A robotic mower keeps its electronics in a tub with a screwed cover, and the joint between them has to keep out rain and splashes, IP44, for years outdoors.

The tub's rim has a groove, 5.6 mm wide and 3.4 mm deep. Its inner wall follows the outline (−150, ±78), (−100, ±125), (335, ±125), in mm forward and sideways from the rear axle's middle, with corners rounded by 28 mm. The cover's flat flange closes the groove and rests on the rim. Twelve screws outside the groove hold it, up to about 140 mm apart, and the flange is a 3 mm plastic wall that gives a little between them.

Dealers open the cover for repairs. 40,000 a year.

With screws this far apart, a hard seal would lift the plastic flange between them. Closed-cell foam is soft enough to follow it and doesn't draw water.

The foam is 5 mm thick. The rim lets the flange squeeze it to 3.4 mm, about a third, and no further, however hard the screws are driven. If the flange bows up by half a millimetre, the foam is still pressed by more than a fifth.

The band is 5 mm wide and has 0.3 mm of play to each wall of the groove, so a long floppy frame drops in without being pushed. I cut it in one piece from sheet. A cord would be cheaper in material, but its butt joint is a place to leak.

The part in build123d (millimetres):

```python
"""Seal."""

from build123d import *

DRAFT = 1
CUT = Mode.SUBTRACT
TUB_PLAN = ((-150, 78), (-100, 125), (335, 125))
TUB_R = 28
SEAL_EDGES = (5.3, 0.3)
SEAL_T = 5


def around(points):
    """A closed outline from its left half."""
    return [*points, *[(x, -y) for x, y in points[::-1] if y]]


def outline(points, r=0, grow=0):
    if sum(a[0] * b[1] - a[1] * b[0] for a, b in zip(points, [*points[1:], points[0]])) < 0:
        points = points[::-1]
    with BuildSketch() as sketch:
        Polygon(*points, align=None)
        if grow:
            offset(amount=grow, kind=Kind.INTERSECTION)
        if r:
            fillet(sketch.vertices(), r + grow)
    return sketch.sketch


def pad(sketch, z0, z1, draft=DRAFT, mode=Mode.ADD, on=Plane.XY):
    """Extrudes a sketch from z0 to z1 of a plane, at each active location. It narrows toward z1 by the draft."""
    solid = extrude(sketch, abs(z1 - z0), (0, 0, 1), taper=draft, mode=Mode.PRIVATE)
    add(on * Pos(0, 0, z0) * (solid if z1 > z0 else solid.mirror(Plane.XY)), mode=mode)


def tub_plan(grow=0, front=TUB_PLAN[-1][0]):
    return outline(around([*TUB_PLAN[:-1], (front, TUB_PLAN[-1][1])]), TUB_R, grow)


def flat_ring(plan, outer, inner, thickness):
    with BuildPart() as ring:
        pad(plan(outer), 0, thickness, 0)
        pad(plan(inner), 0, thickness, 0, CUT)
    return ring.part


result = flat_ring(tub_plan, *SEAL_EDGES, SEAL_T)
```
